Two small pumps and one side of a height radar hang under a drone's frame plate, on each side of the aircraft. This part carries them.

Datum: x from midway between the pumps, y outboard from the aircraft's centre plane, depth below the plate's underside; mm.
- Plate: M4 nuts at x ±42, y 64.
- Pumps, 0.3 kg each, at x ±30.5: flat backs at y 80, depth 78 to 119. Each takes two M4 screws 26 apart at depth 96. Its M8 socket, 8 across, points inboard at depth 41 and ends at y 71; the lead's plug, 10 across, screws onto the last 6 mm.
- Radar, 0.16 kg, shared with the opposite side: flank at y 64, M3 screws at x ±9 and ±27, depth 166.5.
- A 10 mm suction hose runs from inboard to a tee at y 84, depth 139.
- Landings give 10 g; wet, with fertiliser.
- 1,000 a year; one shape for both sides.

All the mounting faces are flat and lie at different distances outboard, so bent sheet connects them in one piece. At 1,000 a year laser cutting and three bends need no tool. I use 2 mm 5052-H32, which bends without cracking and resists fertiliser once anodised.

A top flange takes the two M4 screws. The upright panel, 98 mm wide, puts its outer face at y 80 behind the pumps. Below them the sheet slopes inboard and then drops to the radar's flank.

Pumps, fittings and half the radar weigh about 0.75 kg. At 10 g that is 74 N, 40 mm outboard of the screws, or about 3 N m. Across the flange it makes some 50 MPa, against a yield near 190.

Below the pumps only the radar hangs, so the strip narrows to 24 mm. A 16 mm hole in its slope takes the suction hose. A 13 mm hole would be too tight: it would leave a level hose only 11 mm of height, and its middle is 0.5 mm above the hose's axis, so the 10 mm hose would lie on the hole's lower edge and chafe. The 16 mm hole leaves 1.4 mm under the hose and 4 mm of sheet on each side. The part is symmetrical about its middle, so turned round it serves the other side.

CAD program (CadQuery, mm):

```python
"""Pump hanger. x = 0 is midway between the pumps, and y runs outboard from the aircraft's centre plane. z is the height over the ground: the plate's underside is at 246, so a depth below it is 246 - z. Only PUMP_X and HANGER_X count from the aircraft's own origin."""

import cadquery as cq

SIDES = (1, -1)  # the two ways along x
CLEAR = {3: 3.4, 4: 4.5, 5: 5.5, 6: 6.6}  # clearance holes, ISO 273
ARM_Z = 272
PLATE_T, FRAME_GAP = 3, 46
GAP_Z = ARM_Z - FRAME_GAP / 2
LOWER_Z = GAP_Z - PLATE_T
PUMP_X = (-212, -151)
PUMP_SCREW_Z = 150
PUMP_SCREWS = 26
SHEET_T, SHEET_R = 2, 2
HANGER_X = sum(PUMP_X) / 2
HANGER_LINE = [(56, LOWER_Z - 1), (79, LOWER_Z - 1), (79, 123), (65, 92), (65, 73)]
HANGER_SIDE = [(0, 250), (49, 250), (49, 140), (12, 134), (12, 86), (34, 86), (34, 73), (0, 73)]  # from its middle
HANGER_SLOTS, HANGER_BOLTS = [(193, 48, 15), (149, 18, 10)], (42, 64)  # a slot is height, length and width
PUMP_PLUG_Z = 205
PUMP_PLUG = (10, 32)
RADAR_SCREWS = (-27, -9, 9, 27)
RADAR_SCREW_Z = 79.5
SUCTION_D = 10


def rod(start, end, d):
    way = end - start
    return cq.Solid.makeCylinder(d / 2, way.Length, start, way)


def bent(line, width):
    """Sheet bent along x through the corners (y, z) of its middle line."""
    points = [cq.Vector(*p) for p in line]
    ways = [(b - a).normalized() for a, b in zip(points, points[1:])]
    left, right = [], []
    for p, a, b in zip(points, ways[:1] + ways, ways + ways[-1:]):
        miter = cq.Vector(-(a + b).y, (a + b).x) * (SHEET_T / 2 / (1 + a.dot(b)))
        left.append(p + miter)
        right.append(p - miter)
    sheet = (
        cq.Workplane("YZ")
        .polyline([(p.x, p.y) for p in left + right[::-1]])
        .close()
        .extrude(width / 2, both=True)
    )
    for i in range(1, len(ways)):
        turns_left = ways[i - 1].cross(ways[i]).z > 0
        inner, outer = (left[i], right[i]) if turns_left else (right[i], left[i])
        for p, radius in ((inner, SHEET_R), (outer, SHEET_R + SHEET_T)):
            corner = cq.selectors.NearestToPointSelector((0, p.x, p.y))
            sheet = sheet.edges("|X").edges(corner).fillet(radius)
    return sheet


(y0, z0), (y1, z1) = HANGER_LINE[2:4]
across = cq.Vector(0, z0 - z1, y1 - y0).normalized()
middle = cq.Vector(0, (y0 + y1) / 2, (z0 + z1) / 2)

side = (
    cq.Workplane("XZ")
    .polyline(HANGER_SIDE[1:-1][::-1] + [(-x, z) for x, z in HANGER_SIDE[1:-1]])
    .close()
)
for z, length, width in HANGER_SLOTS:
    side = side.pushPoints([(0, z)]).slot2D(length, width, 90)
side = (
    side.pushPoints([(x - HANGER_X, PUMP_PLUG_Z) for x in PUMP_X])
    .circle(PUMP_PLUG[0] / 2)
    .pushPoints([(x - HANGER_X + end * PUMP_SCREWS / 2, PUMP_SCREW_Z) for x in PUMP_X for end in SIDES])
    .circle(CLEAR[4] / 2)
    .pushPoints([(x, RADAR_SCREW_Z) for x in RADAR_SCREWS])
    .circle(CLEAR[3] / 2)
    .extrude(-100)
)

bolts = (
    cq.Workplane("XY", origin=(0, 0, LOWER_Z))
    .pushPoints([(end * HANGER_BOLTS[0], HANGER_BOLTS[1]) for end in SIDES])
    .circle(CLEAR[4] / 2)
    .extrude(-SHEET_T)
)

result = (
    bent(HANGER_LINE, 2 * HANGER_SIDE[1][0])
    .intersect(side)
    .cut(bolts)
    .cut(cq.Workplane(obj=rod(middle - across * SHEET_T, middle + across * SHEET_T, SUCTION_D + 6)))  # square to the slope, so a level hose has only 13.8 of its height
)
```
